The builder's wall facing ends in a rough edge near the fireplace's door frame. We need a trim to hide it, 1,000 a year.

The frame is a rectangular tray, 851 wide and 529 mm high outside, standing forward from the cabinet's front face. The facing on that face is 25 to 32 mm thick, and its edge may lie up to 25 mm from the frame. The trim has to sit against any facing in that range.

Each upright side of the frame has two slots, 57 and 493 mm above its lower edge. They are centred 15 mm in front of the cabinet's face and let an ST4.2 x 9.5 screw move 4 mm forward or back. Screws go in from inside the frame, so none show. The trim is seen all the time, gets warm, and bears no load.

The trim is a flat picture frame that slides on the door frame. I cut it from 1.5 mm S235, fold it and paint it.

Outside it measures 920 x 599 mm, which covers about 34 mm all round against the 25 mm asked. The window has 0.75 mm of play on each side of the frame. From its edges, 24 mm returns fold back along the frame. They guide the trim and take the hidden screws in 3.2 mm pilot holes.

In the middle of the slots the back of the trim is 28.5 mm from the cabinet. With 4 mm either way it suits facings from 24.5 to 32.5 mm.

It does not suit a facing that ends close to the frame. With the play, the returns reach up to 3 mm out from the frame, and the tips of the 9.5 mm screws stand 7.5 mm out from its 2 mm wall. The slots lie behind the facing's face, so any trim screwed there needs this room. I therefore pack a fitting instruction with each trim: "Keep the facing's edge 8 to 25 mm from the frame on every side. If it is closer, cut it back to 8 mm before you fit the trim."

The returns are folded out of the window's own metal, where two neighbours would claim the same corner square. Each one therefore stops 24 mm short of the corner, with a relief at the bend.

The part in OpenSCAD (millimetres):

```openscad
/*
Trim. Its returns slip over the frame, and screws from inside the frame fix it.
The wall facing ends at least 8 mm from the frame, clear of the returns and the screws' tips.

y = 0 is the cabinet's front face, and -y points into the room. z = 0 is the cabinet's underside,
161 mm below the frame's lower edge.
*/

$fn = 96;

PANEL = 1.5;
PILOT = 3.2;
FRAME_W = 851;
FRAME_Z0 = 161;
FRAME_Z1 = 690;
FRAME_T = 2;
FOLD_PLAY = 0.75;
TRIM_W = 920;
TRIM_H = 599;
TRIM_Y = -30;
TRIM_RETURN = 24;
TRIM_SCREW_Y = -15;
TRIM_SCREW_Z = [218, 654];
HANDS = [1, -1];

width = FRAME_W + 2 * FOLD_PLAY;
height = FRAME_Z1 - FRAME_Z0 + 2 * FOLD_PLAY;
deeper = 5 * PANEL;
shorter = 2 * (TRIM_RETURN - PANEL);
centre = [0, TRIM_Y, (FRAME_Z0 + FRAME_Z1) / 2];

// Edge flange along z, centred, with its outer corner at the origin and the plate towards +x.
module flange(length, height, t) {
    linear_extrude(length, center = true)
        polygon(concat(
            [[t, height], [0, height]],
            [for (a = [180:3.75:270]) 2 * t * [1 + cos(a), 1 + sin(a)]],
            [[4 * t, 0], [4 * t, t]],
            [for (a = [270:-3.75:180]) t * [2 + cos(a), 2 + sin(a)]]
        ));
}

module plate() {
    translate([0, PANEL, 0])
        rotate([90, 0, 0])
            linear_extrude(PANEL)
                difference() {
                    offset(r = 2) offset(delta = -2) square([TRIM_W, TRIM_H], center = true);
                    // window, reliefs
                    for (size = [[width, height], [width + deeper, height - shorter], [width - shorter, height + deeper]])
                        square(size, center = true);
                }
}

module trim() {
    difference() {
        translate(centre) {
            plate();
            for (a = [0, 180]) {
                rotate([0, a, 0])
                    translate([width / 2, 0, 0])
                        flange(height - 2 * TRIM_RETURN, TRIM_RETURN, PANEL);
                rotate([0, a + 90, 0])
                    translate([height / 2, 0, 0])
                        flange(width - 2 * TRIM_RETURN, TRIM_RETURN, PANEL);
            }
        }
        for (hand = HANDS, z = TRIM_SCREW_Z)
            translate([hand * (FRAME_W / 2 - FRAME_T), TRIM_SCREW_Y, z])
                rotate([0, hand * 90, 0])
                    cylinder(d = PILOT, h = 6);
    }
}

trim();
```
